Cover for a small electrical cabinet on an outdoor robot platform. Heights are from the cabinet's underside.

- Cabinet walls: 332.4 × 255 mm outside, ending at 143.1 mm.
- A foam seal, 12 mm wide, lies on the walls and is to be squeezed to 5.4 mm.
- M4 threads in the two short walls, at 133 mm height, 95 mm either side of the middle.
- On the rear wall, two filter housings stand out 12 mm and reach up to 124 mm.
- A vent plug M16 goes in the top, on the centre line, 85 mm toward the front.
- Rain and splash, IP54. The cover comes off for service with ordinary tools.
- One per robot, 20 robots a year.

Rain must run off outside the seal, so the lid is a shallow tray with a skirt on all four sides. At 20 a year it is cut and folded from 1.5 mm steel sheet, with no tooling of its own.

Outside it measures 336 × 260 mm. That leaves 0.3 mm a side at the short walls, where the screws draw the skirt in, and 1 mm at the long ones.

The skirt is 24 mm deep and ends at 126 mm. It covers the screws at 133 mm and still clears the filter housings by 2 mm, so it could hardly be deeper.

The screw holes are 4.5 mm, 17 mm below the top, which sets the foam's squeeze. Folding leaves the corners open. In the top each opening would be 3 mm square and begin 165 and 127 mm from the middle, but the cabinet's corner reaches 166.2 and 127.5 mm. Rain would fall on the seal itself, where only about 1 mm of the wall's edge would press it against the top. So these four openings are welded shut and ground flush with the bends; the skirt's corners below them stay open, since water there runs down outside the seal. A 16.5 mm hole takes the vent plug. The lid is powder coated after welding.

The model, in CadQuery:

```python
"""Control cabinet lid, drawn upside down: its top's outer face is z = 0, 150 mm above the cabinet's underside, the skirt rises from it, and y points to the front."""

import cadquery as cq

CLEARANCE = {2.5: 2.9, 3: 3.4, 4: 4.5, 5: 5.5, 6: 6.6, 8: 9, 10: 11, 12: 13.5}
GLAND_M = 16
SHEET, SHEET_R = 1.5, 1.5
CONTROL_SIZE = (336, 260, 150)
LID_RIM, LID_SCREW = 24, (95, 17)  # the screws: from the middle and from the top
BREATHER_AT = (0, 85)

length, width = CONTROL_SIZE[:2]
bend = SHEET + SHEET_R

part = (
    cq.Workplane("XY")
    .box(length, width, LID_RIM, centered=(True, True, False))
    .edges("|Z or <Z")
    .fillet(bend)
    .faces(">Z")
    .shell(-SHEET)
)

# Welded shut and ground flush, as the cabinet's corners reach under these openings.
# Above the bends the skirt's corners are open.
corners = (
    cq.Workplane("XY", origin=(0, 0, bend))
    .rarray(length - bend, width - bend, 2, 2)
    .rect(bend, bend)
    .extrude(LID_RIM)
)
part = part.cut(corners)

# Cover screws, through both side walls
part = (
    part.faces(">X")
    .workplane(origin=(0, 0, LID_SCREW[1]))
    .pushPoints([(-LID_SCREW[0], 0), (LID_SCREW[0], 0)])
    .hole(CLEARANCE[4])
)

# Breather
part = (
    part.copyWorkplane(cq.Workplane("XY", origin=(0, 0, SHEET)))
    .pushPoints([BREATHER_AT])
    .hole(GLAND_M + 0.5)
)

result = part
```
